A heated wafer holder hangs in vacuum and turns at 20 rpm on this vertical shaft. Heights are from the lower face of the lower bearing.

Two 30 x 55 x 13 mm ball bearings sit at 0 to 13 and 69 to 82 mm, with an M30 x 1.5 locknut above. Between them a magnetic fluid seal, whose pole rings have a bore of 30.2 mm, closes its magnetic circuit through the shaft. The holder's disc has its upper face at −352 mm and takes four M5 screws on a 50 mm circle. A belt pulley of 25 mm bore has its set screw between 105 and 115 mm. A slip ring with an M12 stud closes the top at 140 mm.

Seven heater and sensor leads run inside from disc to slip ring. The shaft carries 10 kg and up to 10 N·m, and passes a 48 mm hole just below the bearings. Ten a year.

The fluid seal rules out ordinary 304, which is not magnetic. 17-4PH is, and it also resists rust and is hard enough for bearing seats.

The shaft is 492 mm long, turned between chuck and centre, and steps down toward the top so that everything slides on from there:

- a 62 mm hub, 10 mm thick, for the four M5 screws
- a 36 mm neck, which passes the 48 mm hole and gives the lower bearing a 3 mm shoulder
- 30 mm seats, 0.01 mm over size for a light press, then the M30 thread
- a 25 mm end with a flat for the pulley's set screw

A 16 mm bore, gun drilled, takes the leads and narrows to the M12 thread over the last 20 mm. The hollow 25 mm section is the weakest in torsion: 10 N·m gives about 4 MPa. Air pushes the shaft down with π/4 × 30² × 0.1013 = 72 N, less than the holder's own weight.

The part in OpenSCAD (millimetres):

```openscad
// Holder shaft. Hollow, for the heater's leads.
// z = 0 lies 195 below the lower face of the lower bearing.

$fn = 96;
eps = 0.01;

CLEAR_5 = 5.5;
BEARING_6006 = [30, 38, 55, 13];  // bore, inner ring, outside, width
TIGHT = 0.02;
FLAT = 1;
PULLEY_HUB = 10;
DRILL_POINT = 118;
MOTOR_PLATE_T = 8;
CHAMBER_Z = 1060;
CHAMBER_FLOOR_T = 20;
SHELL_H = 320;
SHELL_Z = CHAMBER_Z + CHAMBER_FLOOR_T;
CHAMBER_FLANGE_T = 25;
LID_T = 30;
LID_Z = SHELL_Z + SHELL_H + CHAMBER_FLANGE_T;
LID_TOP = LID_Z + LID_T;
PROCESS_Z = 1235;
HOLDER_BASE_T = 20;
HOLDER_BELLOWS_H = 150;
SEAL_FLANGE_T = 15;
SEAL_Z = HOLDER_BASE_T + HOLDER_BELLOWS_H + SEAL_FLANGE_T;
SEAL_LIP = 10;
SEAL_SPACER_H = 5;
POLE_H = 18;
MAGNET_H = 10;
SEAL_H = SEAL_LIP + 2 * (BEARING_6006[3] + SEAL_SPACER_H + POLE_H) + MAGNET_H;
HOLDER_CARRIAGE_T = 20;
HOLDER_CARRIAGE_TOP = SEAL_Z + SEAL_FLANGE_T + HOLDER_CARRIAGE_T;
SPIN_PILLAR_H = 70;
SPIN_PULLEY_Z = HOLDER_CARRIAGE_TOP + SPIN_PILLAR_H + MOTOR_PLATE_T + 2;
SHAFT_TOP = 335;
SHAFT_END_D = 25;
SHAFT_BORE = 16;
SHAFT_THREAD = 20;
LOCKNUT_THREAD = 15;
HOLDER_H = 59;
HOLDER_LEDGE_T = 4;
HOLDER_DISC_T = 8;
HOLDER_HUB_CIRCLE = 50;
HOLDER_TOP = PROCESS_Z - HOLDER_LEDGE_T + HOLDER_H - LID_TOP;
SHAFT_NECK_D = 36;
SHAFT_HUB_D = 62;
SHAFT_HUB_T = 10;
SLIP_RING_THREAD = 12;

foot = HOLDER_TOP + HOLDER_DISC_T;
thread = SHAFT_TOP - SHAFT_THREAD;

module boss(d, start, end) {
    translate([0, 0, start])
        cylinder(d = d, h = end - start);
}

// A bolt circle, straddling the axes.
module bolt_circle(d, count) {
    for (k = [0 : count - 1])
        rotate([0, 0, (180 + 360 * k) / count])
            translate([d / 2, 0, 0])
                children();
}

// Revolves a profile of [diameter, z] about the z axis.
module turned(profile) {
    rotate_extrude()
        polygon([for (p = profile) [p[0] / 2, p[1]]]);
}

// For a set screw that comes from +y, on a shaft along z.
module flat(d, start, end, turn = 0) {
    rotate([0, 0, turn])
        translate([-d / 2, d / 2 - FLAT, start])
            cube([d, d, end - start]);
}

difference() {
    union() {
        boss(SHAFT_HUB_D, foot, foot + SHAFT_HUB_T);
        boss(SHAFT_NECK_D, foot, SEAL_Z + SEAL_LIP);
        boss(BEARING_6006[0] + TIGHT / 2, foot, SEAL_Z + SEAL_H - 3);
        boss(BEARING_6006[0], foot, SEAL_Z + SEAL_H + LOCKNUT_THREAD);
        boss(SHAFT_END_D, foot, SHAFT_TOP);
    }
    flat(SHAFT_END_D, SPIN_PULLEY_Z, SPIN_PULLEY_Z + PULLEY_HUB, 90);
    turned([
        [0, foot - eps],
        [SHAFT_BORE, foot - eps],
        [SHAFT_BORE, thread],
        [0, thread + SHAFT_BORE / 2 / tan(DRILL_POINT / 2)]
    ]);
    boss(SLIP_RING_THREAD, thread, SHAFT_TOP + eps);
    bolt_circle(HOLDER_HUB_CIRCLE, 4)
        boss(CLEAR_5, foot - eps, foot + SHAFT_HUB_T + eps);
}
```
